- Front frame of a robot's camera head; it holds the window and the lamps. Datum: the head shell's front face, bottom centre; x across, z up, y forward, mm.
- Shell: 96 x 100 with 5 corners; M3 threads at x ±42.5, z 5.5 and 94.5.
- Window: flat, 3 thick, 79.6 x 83.6, corners 11.8, centred at z 50.75, to be bonded watertight.
- Lens: 35 across at x -13, z 69, reaching to y 5.
- Lamp board behind: M2.5 screws at x ±40, z 28.75 and 72.75.
- Sun visor: M3 screws into both sides at y 5, z 74 and 86.
- Microphone on top: M4 stud, 4 long, at x -32, y 5; its lead passes a 3.3 sleeve into the head.
- Water to 1 m, knocks against door frames.
- One a robot, 400 a year.

The frame carries threads on its back, sides and top, so it is milled from 6061-T6, tumbled and anodised.

It is 10 mm thick, and 11 mm in a rim 2 mm wide round the window. The window drops in from the front, 3 mm deep, and is bonded on a ledge 3.5 mm wide. Outside water then presses it onto its seat: 0.01 MPa on the 73 x 77 mm opening is 56 N. The window's inner face lies at y 8, 3 mm in front of the lens.

The outline follows the shell, with a 1 mm chamfer in front and a pad 3 mm proud low on the left. Four counterbored M3 screws sit in the corners. The window's large corner radius leaves about 5 mm of metal beside them.

The visor's threads enter the sides at y 5, and their holes end 5.4 mm short of the frame's opening. The microphone's M4 thread continues as a 3.3 mm hole into the head for the lead. This hole reaches y 6.65 and passes under the window's ledge. With a flat front the ledge would lie at y 7, with only 0.35 mm of metal between them, and a tear there would open a way for water round the bond. The rim brings the ledge forward to y 8, which leaves 1.35 mm.

The model, in CadQuery:

```python
"""Bezel. The shell's front face, y 0 in the brief, lies at y = 44 here; x and z are the brief's."""

import cadquery as cq

HEAD_W = 96
HEAD_H = 100
HEAD_FRONT = 44
HEAD_WALL = 2.5
HEAD_FLOOR = 4
BEZEL_T = 10
WINDOW = (80, 84)
RIM_W = 2
RIM_H = 1
PITCH = {2: 0.4, 2.5: 0.45, 3: 0.5, 4: 0.7, 5: 0.8, 6: 1}
CLEARANCE = {2: 2.4, 2.5: 2.9, 3: 3.4, 4: 4.5, 5: 5.5, 6: 6.6}
CAP_HEAD = {2: 3.8, 2.5: 4.5, 3: 5.5, 4: 7, 5: 8.5}


def corners(w, h, at=(0, 0)):
    return [(at[0] + i * w / 2, at[1] + k * h / 2) for i, k in ((1, 1), (-1, 1), (-1, -1), (1, -1))]


LAMP_BOARD_HOLES = corners(80, 44)
HEAD_SCREWS = corners(HEAD_W - 11, HEAD_H - 11, (0, HEAD_H / 2))
VISOR_SCREWS = [(HEAD_FRONT + BEZEL_T / 2, z) for z in (86, 74)]
MICROPHONE_AT = (-32, HEAD_FRONT + BEZEL_T / 2)
LAMP_Z = (HEAD_H + HEAD_FLOOR - HEAD_WALL) / 2


def swapped(points):
    return [(v, u) for u, v in points]


def window_block(w, h, r, start, end):
    """A block with rounded corners, centred on the lamp, from y = start to y = end."""
    return (
        cq.Workplane("XZ", origin=(0, start, LAMP_Z))
        .rect(w, h)
        .extrude(start - end)
        .edges("|Y")
        .fillet(r)
    )


def tap(body, seat, points, m, depth):
    """A blind thread, with the tap drill three pitches deeper."""
    return (
        body.copyWorkplane(seat)
        .pushPoints(points)
        .hole(m, depth)
        .copyWorkplane(seat)
        .pushPoints(points)
        .hole(round(m - PITCH[m], 2), depth + 3 * PITCH[m])
    )


front = HEAD_FRONT + BEZEL_T
left = -HEAD_W / 2

# with the pad low on its left
bezel = (
    cq.Workplane("XZ", origin=(0, HEAD_FRONT, 0))
    .polyline([
        (left, 0), (-left, 0), (-left, HEAD_H), (left, HEAD_H),
        (left, 38), (left - 3, 32), (left - 3, 14), (left, 8),
    ])
    .close()
    .extrude(-BEZEL_T)
)
bezel = bezel.edges(
    cq.selectors.BoxSelector((left - 1, HEAD_FRONT + 1, 7), (left + 1, front - 1, 39))
).fillet(7.5)
bezel = bezel.edges("|Y and <X").fillet(2)
bezel = bezel.edges("|Y and (<Z or >Z)").fillet(5)
bezel = bezel.faces(">Y").edges().chamfer(1)

# keeps the window's ledge clear of the microphone's hole
bezel = bezel.union(
    window_block(WINDOW[0] + 2 * RIM_W, WINDOW[1] + 2 * RIM_W, 12 + RIM_W, front, front + RIM_H)
)
bezel = bezel.cut(window_block(WINDOW[0], WINDOW[1], 12, front + RIM_H - 3, front + RIM_H))
bezel = bezel.cut(window_block(WINDOW[0] - 7, WINDOW[1] - 7, 8.5, HEAD_FRONT, front))

bezel = (
    bezel.copyWorkplane(cq.Workplane("ZX", origin=(0, front, 0)))
    .pushPoints(swapped(HEAD_SCREWS))
    .cboreHole(CLEARANCE[3], CAP_HEAD[3] + 0.5, 4, BEZEL_T)
)
bezel = tap(bezel, cq.Workplane("XZ", origin=(0, HEAD_FRONT, LAMP_Z)), LAMP_BOARD_HOLES, 2.5, 4.5)
bezel = tap(bezel, cq.Workplane("YZ", origin=(HEAD_W / 2, 0, 0)), VISOR_SCREWS, 3, 4.6)
bezel = tap(bezel, cq.Workplane("ZY", origin=(left, 0, 0)), swapped(VISOR_SCREWS), 3, 4.6)

top = cq.Workplane("XY", origin=(*MICROPHONE_AT, HEAD_H))
bezel = bezel.copyWorkplane(top).pushPoints([(0, 0)]).hole(4, 5.5)
bezel = bezel.copyWorkplane(top).pushPoints([(0, 0)]).hole(3.3, 16)

result = bezel
```
